Two equal jaws grip the mandrel of a blind rivet, 2.1 to 2.95 mm thick, and pull it with 11 kN between them until it snaps. They sit in a hardened case whose cone widens from 6 mm at z = 0 to 11 mm at z = 10 and then runs on straight. At rest, a fixed 5.2 mm spigot with a 45° edge pushes them 4 mm up the cone from the front, and they must then let a new mandrel in freely. From behind, a sprung pusher, 9.8 mm across with a 20° cone 7 mm across on its end, urges them down again. The cone is greased, the mandrels are dry, and the gun fires all day. 6,000 jaws go into a year's production.

The cone is 14° a side. With greased friction of 0.1, each jaw's 5.5 kN of pull becomes about 15.3 kN of squeeze. To hold, the grip needs a friction of 5.5 / 15.3 = 0.36, more than smooth steel gives, so the bore has teeth: 0.3 mm deep, 1.4 mm apart.

Small, toothed and needed by the thousand, it suits metal injection moulding. The teeth face the parting plane, so nothing catches in the mould. 42CrMo4 is hardened to 52 HRC, and the cone is ground afterwards.

Rising 4 mm spreads each jaw by 1 mm, so the pair opens to 3.7 mm and closes to 1.7, which covers the mandrels at both ends. The back is cut off at 8.9 mm across, so that the spread jaws still fit the 11 mm bore. The front mouth is bevelled at 45° for the spigot, and the rear at 20° for the pusher.

CAD program (FreeCAD, mm):

```python
"""Rivet jaw. One of two half cones. At rest the spigot and the pusher spread them; as the case draws back, their teeth bite.
The brief's z = 0 lies at z = -146 here."""

import math
import FreeCAD as App
import Part
from FreeCAD import Vector

JAW_Z = -146
JAW_L = 10
JAW_D = (6, 11)
JAW_LIFT = 4
JAW_OPEN = 3.7
JAW_MOUTH = 5.7
PUSHER_CONE_D = 7
PUSHER_SLOPE = math.tan(math.radians(20))  # flat enough for dry jaws to close, up to a friction of 0.53
JAW_SPREAD = JAW_LIFT * (JAW_D[1] - JAW_D[0]) / 2 / JAW_L  # the jaws close from 3.7 to 1.7, on mandrels of 2.1 to 2.95: rivets of 4 and 4.8


def half_section(profile):
    """Face in the XZ plane of a turned profile that is given as (diameter, z)."""
    points = [Vector(d / 2, 0, z) for d, z in profile]
    return Part.Face(Part.makePolygon(points + points[:1]))


def turned(profile, angle=360):
    return half_section(profile).revolve(Vector(0, 0, 0), Vector(0, 0, 1), angle)


JAW_TOP, JAW_BACK_D = JAW_Z + JAW_L, JAW_D[1] - 2 * JAW_SPREAD - 0.1
JAW_BACK = [(JAW_D[0], JAW_Z), (JAW_BACK_D, JAW_Z + JAW_L * (JAW_BACK_D - JAW_D[0]) / (JAW_D[1] - JAW_D[0])), (JAW_BACK_D, JAW_TOP)]


def jaw_bore():
    """The teeth, between the seats of the spigot and of the pusher."""
    first, last = JAW_Z + (JAW_MOUTH - JAW_OPEN) / 2, JAW_TOP - PUSHER_SLOPE * (PUSHER_CONE_D - JAW_OPEN) / 2
    teeth = [(JAW_OPEN + 0.6 * (k % 2), first + (last - first) * k / 12) for k in range(13)]
    bore = turned([(0, JAW_Z), (JAW_MOUTH, JAW_Z), *teeth, (PUSHER_CONE_D, JAW_TOP), (0, JAW_TOP)])
    return bore.translated(Vector(0, -JAW_SPREAD, 0))


stock = 0

jaw = turned([(0, JAW_Z), *((d + stock, z) for d, z in JAW_BACK), (0, JAW_TOP)], 180)
jaw = jaw.cut(jaw_bore())

result = jaw
Part.show(result)
```
